Design the carrier for a glass code disc on the end of a motor shaft that turns at up to 5000 rpm. Measure from the rear face of the shaft's bearing, whose inner ring is about 15 mm across. The shaft's stub, 7.99 mm thick, ends at 5.4 with an M3 thread in its centre. It has a keyway 2.03 wide, open at its end, for a 2 mm grooved pin that sets the angle; the pin's axis can lie at 2.7. The disc is 33 mm across, 1 mm thick, with a 12 mm bore, and its front face belongs at 6.5. A fixed plate with a 21 mm bore surrounds the foot, and a lamp holder comes within 10.7 mm of the axis. A circuit board with an 8 mm hole lies from 8.8 to 10, and no screw head may stand out behind it. Quantity: 30,000 a year.

The disc must run true, so its seat and the bore have to be concentric and square. That points to turning, in 6061-T6 bar, which is light and quick to cut.

A sleeve of 13 mm bears on the bearing's inner ring only. Its 8 mm bore is 5.7 deep while the stub reaches 5.4. The central M3 screw therefore pulls the hub against the bearing and never bottoms on the shaft.

The disc lies on a flange of 18 mm, 1.2 thick, which clears the lamp holder by 1.7 mm. An 11.9 mm nose passes through the disc's 12 mm bore; the 0.1 mm of play lets the disc be centred by its tracks before the adhesive sets. The nose ends at 8.0, so a button head 1.65 high ends at 9.65, inside the board's hole.

A 2 mm hole through one side, at 2.7, holds the pin. The sleeve's 2.5 mm wall gives it enough length to grip.

CAD program (FreeCAD, mm):

```python
"""Encoder hub. Its screw draws it against the rear bearing's inner ring, and its pin runs in the shaft's keyway.
The disc is centred on it by its tracks, with the index over the pin, and bonded."""

import FreeCAD as App
import Part
from FreeCAD import Vector

LEAD_IN = 0.3
BOLT_HOLE_D = 3.4
REAR_BEARING = (10, 26, 8)
REAR_BEARING_X = 50.5
RETAINER_X = REAR_BEARING_X + REAR_BEARING[2]
STUB_D = 8
KEY_W = 2
HUB_PIN_X = 61.2
HUB_D, HUB_FLANGE_D, HUB_FLANGE_T, HUB_BORE_L, HUB_NOSE_L = 13, 18, 1.2, 5.7, 1.5
DISC_BORE = 12
DISC_X = 65


def half_section(corners):
    """The face of a round piece, as (radius, z) corners."""
    points = [Vector(r, 0, z) for r, z in corners]
    return Part.Face(Part.makePolygon(points + points[:1]))


HUB_SEAT = DISC_X - RETAINER_X
HUB_L, HUB_NOSE_D = HUB_SEAT + HUB_NOSE_L, DISC_BORE - 0.1

hub = half_section([(STUB_D / 2 + LEAD_IN, 0), (HUB_D / 2, 0), (HUB_D / 2, HUB_SEAT - HUB_FLANGE_T), (HUB_FLANGE_D / 2, HUB_SEAT - HUB_FLANGE_T),
                    (HUB_FLANGE_D / 2, HUB_SEAT), (HUB_NOSE_D / 2, HUB_SEAT), (HUB_NOSE_D / 2, HUB_L - LEAD_IN), (HUB_NOSE_D / 2 - LEAD_IN, HUB_L),
                    (BOLT_HOLE_D / 2, HUB_L), (BOLT_HOLE_D / 2, HUB_BORE_L), (STUB_D / 2, HUB_BORE_L), (STUB_D / 2, LEAD_IN)]
                   ).revolve(Vector(0, 0, 0), Vector(0, 0, 1), 360)
hub = hub.cut(Part.makeCylinder(KEY_W / 2, HUB_D, Vector(0, 0, HUB_PIN_X - RETAINER_X), Vector(1, 0, 0)))

result = hub
Part.show(result)
```
